Keep gear grease out of a small electric motor, where the motor's shaft passes into the gear.

- Shaft: 20.01 mm, ground aluminium, turning at up to about 3,030 rpm in both directions.
- Housing: it stands still and has a 23.6 mm bore around the shaft.
- Room along the shaft: 3.2 mm, between a ball bearing and a lip with a 21 mm bore.
- Pressure: practically none; the grease is only thrown about.
- Drag must stay low, because the motor is small. No lubricant can be counted on at the motor's side.
- The seal goes in from the bearing's side and stays for the joint's life.
- 400 a year.

The shaft's surface runs at π × 0.020 × 3,030 / 60 = 3.2 m/s, partly dry, in a gap only 1.8 mm wide. A standard lip seal does not fit there, and a rubber ring rubbing on the shaft would drag and wear. PTFE slides dry with little friction, so the ring that meets the shaft is PTFE, turned from rod and parted off.

Its bore is 20.3 mm, 0.145 mm clear of the shaft all round until it is fitted. Grease would creep less through a bore of 20.04 mm, 0.015 mm clear, but so narrow a gap does not last. The O-ring described below presses inward with about 0.6 N per mm of its length. On the closer ring's section of 4.1 mm² that makes 0.6 × 11 / 4.1 = 1.6 MPa, and PTFE, at about 500 MPa stiffness, gives way by 10 × 1.6 / 500 = 0.03 mm all round, twice the gap. Creep can double that, and a cool room takes about 0.05 mm more, as PTFE shrinks sharply below 20 °C.

So the closer ring would clamp the shaft, drag and wear. With the 20.3 mm bore the ring's section is 3.7 mm², so it gives way by 0.07 mm with creep and can lose 0.12 mm with the cold. About 0.025 mm is then left all round. The shaft stays free, and the gap is still narrow enough to hold back thrown grease.

PTFE has no spring of its own, so a bought O-ring, 22 × 1 mm, centres and holds it. The groove is 22 mm at its floor and 1.3 mm wide. The housing bore squeezes the 1 mm cord to 0.8 mm, which seals the outside and stops the ring from turning. 0.85 mm of PTFE remains under the groove. The ring is 3 mm long and 23.4 mm outside, so it slides in freely.

The model, in CadQuery:

```python
"""Shaft seal ring 20."""

import cadquery as cq

SEAL_L, SEAL_GROOVE = 3, 1.3

shaft_d = 20
shaft_r = shaft_d / 2

# the O-ring's squeeze, creep and cold narrow the bore
ring = cq.Workplane("XY").circle(shaft_r + 1.7).circle(shaft_r + 0.15).extrude(SEAL_L)

groove = (
    cq.Workplane("XY")
    .workplane(offset=(SEAL_L - SEAL_GROOVE) / 2)
    .circle(shaft_r + 2)
    .circle(shaft_r + 1)
    .extrude(SEAL_GROOVE)
)

result = ring.cut(groove)
```
